- Keeps a battery pack from shifting in its steel box. Three of these lie on each other in every box; 600 a year.
- Datum: the middle of the box's floor, inside.
- Box: 337 × 257 inside.
- Pack: 260 × 225, corners of 10 radius, 12.5 kg, its middle 6 toward the front. Its underside is 6 above the floor, on a pad of its own size.
- Cables leave through the rear wall; their fittings start about 70 above the floor.
- Load: shocks of 3 g in any level direction, or 370 N.
- The box drains at its corners, so some water can get in. The pack must lift out of them without tools.

The pack needs a soft frame that fills the gap to the walls, and foam does that without rattling or chafing the pack's sleeve. It has to be closed-cell, or it would hold the water that gets in.

Each layer is 12 thick, so three make 36. The lowest 6 mm lie beside the pad and 30 grip the pack. A 370 N shock on the 225 wide end then presses with 370 / (225 × 30) = 0.055 MPa, which firm foam bears. The stack ends well below the cable fittings.

The outline is 334 × 254, 1.5 mm short of each wall, so a layer drops in easily. The opening is the pack's own size, set 6 off centre. That leaves 43 mm of foam at the rear, 31 at the front and 14.5 at the sides.

A steel-rule die cuts outline and opening in one stroke from self-adhesive sheet, and the layers stick to each other.

A slit 6 wide at one rear corner, from the opening's corner to the outline's, is the drain. Without it the cradle would be a closed ring stuck to the floor: water that runs down beside the pack couldn't reach the box's corners, and would stand round the pack up to 36 deep. The same stroke cuts it, each layer stays in one piece, and the four sides that hold the pack stay whole. With its opening off centre and its sticky face down, a layer fits only one way round, so the three slits line up.

The part in FreeCAD (millimetres):

```python
"""Cell cradle. Layers of this fill the floor of the box round the pack."""

import FreeCAD as App
import Part
from FreeCAD import Vector

BAT_X0 = 226
BAT_L = 340
BAT_W = 260
BAT_T = 1.5
BAT_X = BAT_X0 + BAT_L / 2
CELLS = (260, 225, 110)
CELLS_X = 402
CRADLE_T = 12
SLIT_W = 6
SLIT_REACH = 60  # from the outline's corner into the opening
SLIT_TURN = -25  # degrees; so it meets the opening within its rounded corner


def rounded_block(length, width, radius, x=0):
    """Block centred on (x, 0), with its upright edges rounded."""
    block = Part.makeBox(length, width, CRADLE_T, Vector(x - length / 2, -width / 2, 0))
    upright = [e for e in block.Edges if e.BoundBox.ZLength > CRADLE_T / 2]
    return block.makeFillet(radius, upright)


cradle = rounded_block(BAT_L - 4 * BAT_T, BAT_W - 4 * BAT_T, 4)
opening = rounded_block(CELLS[0], CELLS[1], 10, CELLS_X - BAT_X)

# drain slit, centred on the outline's rear corner
slit = Part.makeBox(2 * SLIT_REACH, SLIT_W, CRADLE_T, Vector(-SLIT_REACH, -SLIT_W / 2, 0))
slit.rotate(Vector(0, 0, 0), Vector(0, 0, 1), SLIT_TURN)
slit.translate(Vector(2 * BAT_T - BAT_L / 2, BAT_W / 2 - 2 * BAT_T, 0))

result = cradle.cut(opening).cut(slit)
Part.show(result)
```
